Please design the side of a rack-mounted pump controller. Each unit has one left and one right, so 800 a year. The case is 443 mm wide outside, 132.5 high and 360 deep. Positions are from the centre of the outer face, seen from outside: y right, z up.

- Four cross rails, 431.4 long, flush with the top and bottom edges: M4 at y ±145.5 and ±164.5, z ±59.
- Chassis, 438 wide over its flanges, underside at z −53.75: M4 at y 0 and ±110, z −38.75.
- Bar under the lid: M4 at y 0, z 59.25. It can bring down 150 N.
- Cable mounts inside: M3 at (39, 0), (−81, 0), (19, 36), (−61, 36), (−71, −20).

A rack ear lies on the front 45 mm and shares the four rail screws there; it can pull with 210 N. The bottom edge slides on a runner and may bear the whole 206 N. Room air, 0 to 40 °C. Earth resistance must stay under 0.1 ohm.

The neighbours ask for two depths. Between case and chassis there is (443 − 438)/2 = 2.5 mm, and between case and rails (443 − 431.4)/2 = 5.8 mm. A constant section gives both, so I extrude it in 6063: a 2.5 mm web with lips and ribs reaching in to 5.8 mm. At 800 x 0.36 = 288 m a year, a simple die is worth having.

The 3.5 mm ribs lie on the line of the rail screws. Without them, each screw would pull the web across a 3.3 mm gap. The lower rib ends 3.5 mm below the chassis. The bottom lip gives the runner a 5.8 mm wide edge.

All M4 holes are symmetrical about mid-depth, so one piece turned end for end serves both sides. They are countersunk, which keeps heads from catching in the rack. The ear's pull is 210/4 = 53 N per screw.

The cable mounts' M3 threads are cut straight into the web. Passivation leaves the surface conductive for the earth path.

The part in FreeCAD (millimetres):

```python
"""Side wall."""

from math import cos, radians, sin

import FreeCAD as App
import Part
from FreeCAD import Vector

DEPTH = 360
HEIGHT = 132.5
MID = HEIGHT / 2
WEB, WALL, LIP, RIB = 2.5, 5.8, 1.5, 3.5
PANEL_T = 2.5
LEDGE = 2
PORT_Y = (13, 32)
PORT_DROP = 7.25
PORTS = [(s * (DEPTH / 2 - PANEL_T - y), t * (MID - PORT_DROP)) for s in (-1, 1) for y in PORT_Y for t in (-1, 1)]
COVER_T = LEDGE
COVER_BAR = (20, 10)
COVER_BAR_Z = MID - COVER_T - COVER_BAR[1] / 2
DECK = 15
TRAY_T = 2.5
TRAY_SCREW_Y = (-110, 0, 110)
TRAY_SCREW_Z = 15
UNDER = DECK - TRAY_T
MOUNT_SCREW = 9
WALL_TIES = [(30, 0, 0), (-90, 0, 0), (10, 36, 0), (-70, 36, 0), (-80, -20, 0)]
CLEAR = {2.5: 2.9, 3: 3.4, 4: 4.5, 5: 5.5, 6: 6.6}
SUNK = {2.5: 5.5, 4: 8.4}


def tie_screws(ties):
    return [(x + MOUNT_SCREW * cos(radians(a)), y + MOUNT_SCREW * sin(radians(a))) for x, y, a in ties]


def wall_section():
    rib_z = MID - PORT_DROP
    upper = [
        (0, MID),
        (-WALL, MID),
        (-WALL, MID - LIP),
        (-WEB, MID - LIP),
        (-WEB, rib_z + RIB / 2),
        (-WALL, rib_z + RIB / 2),
        (-WALL, rib_z - RIB / 2),
        (-WEB, rib_z - RIB / 2),
    ]
    outline = upper + [(x, -z) for x, z in reversed(upper)]
    points = [Vector(x, -DEPTH / 2, z) for x, z in outline]
    return Part.Face(Part.makePolygon(points + points[:1]))


def countersunk_hole(y, z, radius, sink_radius):
    # 90 degree countersink, open at x = 0
    sink = sink_radius - radius
    head = Part.makeCone(sink_radius, radius, sink, Vector(0, y, z), Vector(-1, 0, 0))
    shank = Part.makeCylinder(radius, WALL, Vector(-sink, y, z), Vector(-1, 0, 0))
    return head.fuse(shank)


TRAY_SCREWS = [(y, UNDER + TRAY_SCREW_Z - MID) for y in TRAY_SCREW_Y]
WALL_HOLES = PORTS + TRAY_SCREWS + [(0, COVER_BAR_Z)]

wall = wall_section().extrude(Vector(0, DEPTH, 0))
wall = wall.makeFillet(0.4, [e for e in wall.Edges if abs(e.Length - DEPTH) < 1e-6])

holes = [countersunk_hole(y, z, CLEAR[4] / 2, SUNK[4] / 2) for y, z in WALL_HOLES]
holes += [Part.makeCylinder(1.5, WALL + 2, Vector(1, y, z), Vector(-1, 0, 0)) for y, z in tie_screws(WALL_TIES)]

result = wall.cut(holes)
Part.show(result)
```
